Head and neck of our robot are put together on the bench and then fixed to the shoulder frame from behind. This is the upright between them; one per robot, 120 a year. Heights are from the floor.

The frame offers two M5 rivet nuts on its centre line, at 1,045 and 1,105 mm. They face backward, and their flanges form the seat. At the top a steel plate is to be welded on, underside at 1,291 mm, its centre 7 mm behind that seat. The plate has a 20 mm lead hole, centred 33 mm behind the seat, which must stay open. It takes a grommet, whose lip, 24 mm across and 2 mm thick, lies against the plate's underside.

The head weighs about 1.2 kg, with its centre at 1,428 mm. Somebody may push it with 60 N; by then the robot itself has started to tip. The M5 screws have 8.5 mm heads and are 12 mm long, so they can't reach through a thick section.

A push of 60 N acts 323 mm above the upper screw, so the post must take 19 N m. Square tube suits this: it seats flat on the nuts, welds easily to the plate and needs only sawing and drilling.

I take 20 x 20 x 1.5 mm in S235, 261 mm long. It starts at 1,030 mm, 15 below the lower screw. Its rear face is 20 mm behind the seat, which leaves 3 mm to the lead hole, but only 1 mm to the grommet's lip: too little for a weld. So the post is welded to the plate along its front and both sides, and its rear edge stays bare. At the plate the push gives 60 x 137 mm = 8.2 N m; three fillets with a 1 mm throat have a modulus of about 200 mm³ and see 41 MPa.

A 12 mm screw can't clamp through the whole tube. Each cross hole is therefore 10 mm in the rear wall, where the head passes, and 5.5 mm in the front wall, where it clamps. That also keeps the tube from being squeezed.

The upper pair of holes is the weakest section, with a modulus of about 405 mm³: 19,400 / 405 = 48 MPa, far below the yield of 235. The post is powder coated after welding.

The model, in CadQuery:

```python
"""Neck post. It comes with the head and neck already screwed on, and is screwed to the frame from behind.

The origin is the middle of the tube at its lower end: 1030 above the floor and 10 behind the seat. +y is backward.
"""

import cadquery as cq

CLEAR = {3: 3.4, 4: 4.5, 5: 5.5, 6: 6.6}  # ISO 273 clearance holes
RIVNUT_FLANGE = 1
POST = 20
POST_WALL = 1.5
BAR_Z = 1105
HEAD_FLOOR_Z = 1302
NECK_PLATE_T = 4
NECK_SPACER = (9, 4.3, 6)
NECK_PLATE_TOP = HEAD_FLOOR_Z - RIVNUT_FLANGE - NECK_SPACER[2]
NECK_PLATE_Z = NECK_PLATE_TOP - NECK_PLATE_T
NECK_POST_Z = 1030
NECK_POST_SCREWS = (1045, BAR_Z)
NECK_POST_L = NECK_PLATE_Z - NECK_POST_Z
HEAD_PASS = 9


def box_tube(size, wall, length):
    return (
        cq.Workplane("XY")
        .rect(size, size)
        .rect(size - 2 * wall, size - 2 * wall)
        .extrude(length)
    )


result = (
    box_tube(POST, POST_WALL, NECK_POST_L)
    .copyWorkplane(cq.Workplane("ZX", origin=(0, POST / 2, 0)))
    .pushPoints([(z - NECK_POST_Z, 0) for z in NECK_POST_SCREWS])
    .cboreHole(CLEAR[5], HEAD_PASS + 1, POST / 2)
)
```
